Inside the door of an outdoor solar combiner box we want one fixed loop where the installer can anchor a strap or a row of cable ties, up to 25 mm wide and 5 mm thick; the box's own wires do not use it, and no latch or seal load reaches it. It sits on the inner face of the door, a 1 mm DC01 sheet that is powder coated after fabrication, centred 85 mm from the door's middle toward the hinges and 20 mm toward the cable entries, and the door must stay unpierced there because the box is to meet IP65. With the door shut, fuse holders lie 55 mm behind that face, and we need 3,000 loops a year.

The loop has to hold a strap without a hole through a sealed door, so it is welded on. I make it from 1 mm DC01, the same steel and thickness as the door, so the two spot-weld readily and take the powder coat together.

A plain strip 12 mm wide is laser cut and bent four times into a hat, 64 mm long. Between its legs 34 mm stay clear, and 9 mm under the crown, which passes the 25 x 5 mm strap with room to thread it. The feet turn outward and give 13 mm of flat each, so a welding electrode reaches them from above without entering the loop. All four bends have the same 1 mm inside radius. The crown stands 10 mm off the door, which leaves 45 mm to the fuse holders when the door is shut.

The model, in build123d:

```python
"""Door bracket. The origin is the loop's centre on the door's inner face, not the door's middle; z points into the box, and y runs parallel to the hinged edge."""

from build123d import *

SHEET = 1
BEND_R = 1
BRACKET_L = 64
BRACKET_W = 12
BRACKET_H = 10
BRACKET_SPAN = 36


def folded(points, thickness=SHEET, radius=BEND_R):
    """The section of a bent sheet, from the corners of its middle line."""
    with BuildSketch() as section:
        with BuildLine():
            FilletPolyline(*points, radius=radius + thickness / 2)
        trace(line_width=thickness)
    return section.sketch


def hat(width, span, height):
    """The middle line of a hat section, from its outside sizes."""
    x, low, high = (span - SHEET) / 2, SHEET / 2, height - SHEET / 2
    return [(-width / 2, low), (-x, low), (-x, high), (x, high), (x, low), (width / 2, low)]


with BuildPart() as bracket:
    with BuildSketch(Plane.YZ):
        add(folded(hat(BRACKET_L, BRACKET_SPAN, BRACKET_H)))
    extrude(amount=BRACKET_W / 2, both=True)

result = bracket.part
```
